Each arm of a camera drone is a thin laminate tube, 25 mm outside and 23 mm inside. We need a piece that closes its outer end and keeps the tube from being crushed.

- A clamp with four M3 screws squeezes the last 28 mm of the tube from above and below. It carries a motor and a leg, both on an axis 22 mm from the tube's end.
- A hard landing pushes up to 600 N across the tube at that axis.
- Motor wires enter through a hole in the tube whose near edge is 33 mm from the end. Stay clear of it.
- It is fitted once and never removed.
- Outdoors, light rain, -10 to 40 °C.
- Four per aircraft: 16,000 a year.

The tube's wall is only 1 mm, so it needs backing from inside where the clamp and leg press on it. A hollow spigot does this. It is 30 mm long: it reaches 2 mm past the clamp and stops 3 mm short of the wire hole. A spigot of 24 mm would pass the leg's axis too, but the clamp grips 28 mm, and its inner 4 mm would press on bare tube, close to where a landing pushes.

I mould cap and spigot in one piece from glass-filled nylon, which is stiff enough to back the clamp and cheap at 16,000 a year. The spigot is 22.8 mm across at the flange and tapers slightly. The taper lets it leave the mould, and the gap inside the 23 mm bore holds adhesive. Its wall is about 1.4 to 2 mm, near the 2 mm of the end face, so the piece cools evenly.

A 29 mm flange stops against the tube's end and covers its cut edge. The middle of the outer face is sunk 1.2 mm, which keeps it thin inside a 3 mm rim.

CAD program (CadQuery, mm):

```python
"""End cap. Closes an arm; its spigot backs the tube under the motor mount."""

import cadquery as cq

SLEEVE_D = 22.8
CAP_D, CAP_T, CAP_SPIGOT = 29, 3, 30  # the spigot reaches 2 past the clamp, which grips 28

r, s = CAP_D / 2, SLEEVE_D / 2

# (radius, z) corners
profile = [
    (0, CAP_T - 1.2),
    (r - 3.2, CAP_T - 1.2),
    (r - 2.4, CAP_T),
    (r - 0.9, CAP_T),
    (r - 0.1, CAP_T - 0.8),
    (r, 0),
    (s, 0),
    (s - 0.28, 0.6 - CAP_SPIGOT),
    (s - 0.7, -CAP_SPIGOT),
    (s - 1.7, -CAP_SPIGOT),
    (s - 2, -0.8),
    (s - 2.6, -0.2),
    (0, -0.2),
]

result = cq.Workplane("XZ").polyline(profile).close().revolve(360, (0, 0), (0, 1))
```
